- Middle step of a small gearbox: slows 4 to 1 from one gear and drives another at 28 to 17.
- Datum: the casing's parting plane, heights along the pin in mm.
- Turns freely on a steel pin, 2 across, between a pillar 4.2 across that ends at −1.45 and another gear's collar at +5.35.
- Both mates are nylon, module 0.5, on one axis 11.25 away: a driving pinion of 9 teeth, shifted +0.3, from −2.8 to +1.4; and a driven wheel of 28 teeth, unshifted, from 3.1 to 5.0.
- Face teeth round that same axis reach up to −1.65.
- The casing leaves a radius of 10.
- 800 rpm free, up to 0.04 N m stalled.
- Greased, indoors. 6,000 a year.

The ratios give a 36-tooth wheel and a 17-tooth pinion. Both pairs add up to 45 teeth, which at module 0.5 fits the 11.25 centre distance. The mates are nylon, so this piece is moulded in acetal.

The wheel is shifted −0.3 to match its pinion's +0.3. It is 18.7 across, inside the casing's 20. It lies from −1.1 to 0.95, which leaves 0.55 above the face teeth. The pinion runs from there to 5.2 and covers the driven wheel's full 1.9 width. At stall its teeth carry at most 40 / 4.25 = 9.4 N.

A collar 4.2 across and 0.2 high takes the thrust on the pillar, so the wheel's face doesn't rub. The gate sits beside it in a well 0.6 deep, where its stub can't touch anything. The bore is 2.12, with a lead-in at the collar's end.

The model, in CadQuery:

```python
"""Second gear."""

import math
import cadquery as cq

LEFT, RIGHT = -1, 1
PIN_D = 2
PIN_PLAY = 0.12
MODULE = 0.5
PRESSURE_ANGLE = 20
BACKLASH = 0.06  # taken off each tooth
SECOND_T = 36
SECOND_PINION_T = 17
SHIFT_FAST = 0.3
SECOND_Z = (-1.3, -1.1, 0.95, 5.2)  # collar, wheel from and to, end of the pinion
GATE_WELL_D, GATE_WELL_DEPTH = 2.4, 0.6  # in a wheel's back, beside its thrust collar: the gate's vestige stays under the face
CLUSTER_GATE_R = 3.4
CLUSTER_COLLAR_R = 2.1


def polar(r, degrees):
    return r * math.cos(math.radians(degrees)), r * math.sin(math.radians(degrees))


def gear_outline(teeth, shift=0.0, first=0.0, addendum=1.0):
    """Involute teeth, the first of them at the given angle."""
    angle = math.radians(PRESSURE_ANGLE)
    base = MODULE * teeth / 2 * math.cos(angle)
    root, tip = MODULE * (teeth / 2 - 1.25 + shift), MODULE * (teeth / 2 + addendum + shift)
    middle = (base + tip) / 2

    def half(r):
        local = math.acos(min(base / r, 1))
        thickness = MODULE * (math.pi / 2 + 2 * shift * math.tan(angle)) - BACKLASH
        return math.degrees(thickness / (MODULE * teeth) + math.tan(angle) - angle - math.tan(local) + local)

    def flank(r, at, side):
        return polar(r, at + side * half(r))

    outline = cq.Workplane("XY").moveTo(*polar(root, first - half(base)))
    for k in range(teeth):
        at = first + k * 360 / teeth
        outline = (
            outline.lineTo(*flank(base, at, LEFT))
            .threePointArc(flank(middle, at, LEFT), flank(tip, at, LEFT))
            .lineTo(*flank(tip, at, RIGHT))
            .threePointArc(flank(middle, at, RIGHT), flank(base, at, RIGHT))
            .lineTo(*polar(root, at + half(base)))
        )
        if k < teeth - 1:
            outline = outline.lineTo(*polar(root, at + 360 / teeth - half(base)))
    return outline.close()


def gate_well(r, back):
    """Sinks a pin gate into the back of a wheel."""
    return cq.Workplane(
        obj=cq.Solid.makeCone(GATE_WELL_D / 2, GATE_WELL_D / 2 - 0.2, GATE_WELL_DEPTH, pnt=cq.Vector(r, 0, back))
    )


collar, low, high, top = SECOND_Z
wheel = gear_outline(SECOND_T, -SHIFT_FAST, 180 / SECOND_T).extrude(high - low).translate((0, 0, low))
pinion = gear_outline(SECOND_PINION_T, 0, 180, 0.9).extrude(top - high).translate((0, 0, high))
thrust_collar = cq.Workplane("XY", origin=(0, 0, collar)).circle(CLUSTER_COLLAR_R).extrude(low - collar)

# A running bore for a gear pin, with a lead-in at its lower end
bore = cq.Workplane("XY", origin=(0, 0, collar)).circle((PIN_D + PIN_PLAY) / 2).extrude(top - collar)
gear = (
    wheel.union(pinion)
    .union(thrust_collar)
    .cut(bore)
    .faces("<Z")
    .edges(cq.selectors.RadiusNthSelector(0))
    .chamfer(0.3)
)

result = gear.cut(gate_well(CLUSTER_GATE_R, low))
```
